Each pedal arm of an exercise machine turns on an axle with a screw at both ends. The ends need a neat cover that also keeps dust and fingers from the bearing.

- End face: 55 mm diameter. At one end of the axle it turns against the screw.
- On the face lies a steel washer, 24 mm across and 2 mm thick.
- On the washer stands a steel sleeve, 12 mm outside and 3 mm long. The M8 screw, with a 14 mm head, clamps sleeve and washer. The cover must take none of that clamping force.
- The cover may not rub on the face.
- No load but a passing shoe. Dry room.
- Four per machine: 40,000 a year.

With no load to carry, this is a small ABS disc, injection moulded in one straight pull.

It is 55 mm across, like the face behind it, and 2.8 mm thick, 0.2 mm less than the sleeve is long. A disc as thick as the sleeve has no play under the screw's head: moulded 0.1 mm over size, it is pinched before the screw reaches the steel. At 2.8 mm, the same error still leaves 0.1 mm of play. The screw so tightens on steel alone, and its 14 mm head just overlaps the 12.1 mm hole to keep the disc on. Plastic under the screw would creep and let it come loose.

The washer holds the disc 2 mm off the face. A rim 1.5 mm deep round the edge closes most of that gap and leaves 0.5 mm, so the disc can't rub where the face turns. The 0.2 mm of play under the screw's head lets the rim tip toward the face by less than 0.2 mm. The rim's inside starts at 25 mm radius, well clear of the washer. The outer edge is rounded by 2 mm, so that a shoe slides off.

The model, in CadQuery:

```python
"""Axle cover. z = 0 is its seat on the washer, 2 mm off the end face; z points away from that face."""

import cadquery as cq

BOSS_R = 27.5
THICKNESS = 2.8  # 0.2 less than the sleeve, so that the screw's head can't pinch the disc

corners = [(6.05, 0), (BOSS_R - 2.5, 0), (BOSS_R - 2.3, -1.5), (BOSS_R, -1.5), (BOSS_R - 0.3, THICKNESS), (6.1, THICKNESS)]

result = (
    cq.Workplane("XZ")
    .polyline(corners)
    .close()
    .revolve(360, (0, 0, 0), (0, 1, 0))
    .faces(">Z")
    .edges(cq.selectors.RadiusNthSelector(-1))
    .fillet(2)
)
```
